Under a farm drone a disc of 152 mm diameter spins at 1,250 rpm and throws granules of up to 6 mm out behind. This part shields the disc's front half, so that nothing is thrown forward; the rear half must stay open. Heights count from the ground. The disc's rim and vanes lie between 73 and 85 mm. Above them is a fixed drum of 134 mm outside diameter on the same axis, with holes for three M4 screws at 109 mm height: one straight ahead and one 80 degrees to each side of it. The aircraft lands on stubble, so the shield must stay at least 40 mm off the ground. Make 120 a year.

Stray granules strike it lightly, and stubble may knock it, so it should give and spring back. PA12 does that. Powder printing makes the flared half-ring without a tool, which suits 120 a year.

It spans exactly 180 degrees, so the rear stays open. At the top a band 3 mm thick lies against the drum and takes the three screws; with the outer two near its ends, the ends can't flap. Below the band it flares from the drum's 67 mm radius to 106 mm, then drops as a nearly upright skirt to a radius of 109 mm.

The flare passes the vanes with about 10 mm to spare, more than the largest granule, so none can wedge between disc and guard. The skirt's lower edge is 54 mm above the ground. That is below the disc, so it screens the rim fully from the front, and still 14 mm more than the stubble asks. The skirt is about 2.5 mm thick.

The part in OpenSCAD (millimetres):

```openscad
// Spreader guard.
// A flared shield over the front half of the disc. z = 0 lies 25 mm above the ground, on the disc's axis; the front is -y.

$fn = 192;

CLEAR_M4 = 4.5;

DRUM_D = 134;
GUARD_TOP = 90;
GUARD_SCREW_Z = 84;

GUARD_SCREWS = [190, 270, 350];

module guard_holes() {
    for (angle = GUARD_SCREWS)
        rotate([0, 0, angle])
            translate([DRUM_D / 2, 0, GUARD_SCREW_Z])
                rotate([0, 90, 0])
                    cylinder(d = CLEAR_M4, h = 10, center = true);
}

module spreader_guard() {
    r = DRUM_D / 2;
    difference() {
        rotate([0, 0, 180])
            rotate_extrude(angle = 180)
                polygon([
                    [r, GUARD_TOP],
                    [r + 3, GUARD_TOP],
                    [r + 3, 77],
                    [106, 55],
                    [109, 29],
                    [106.5, 29],
                    [103.7, 53.5],
                    [r, 76]
                ]);
        guard_holes();
    }
}

spreader_guard();
```
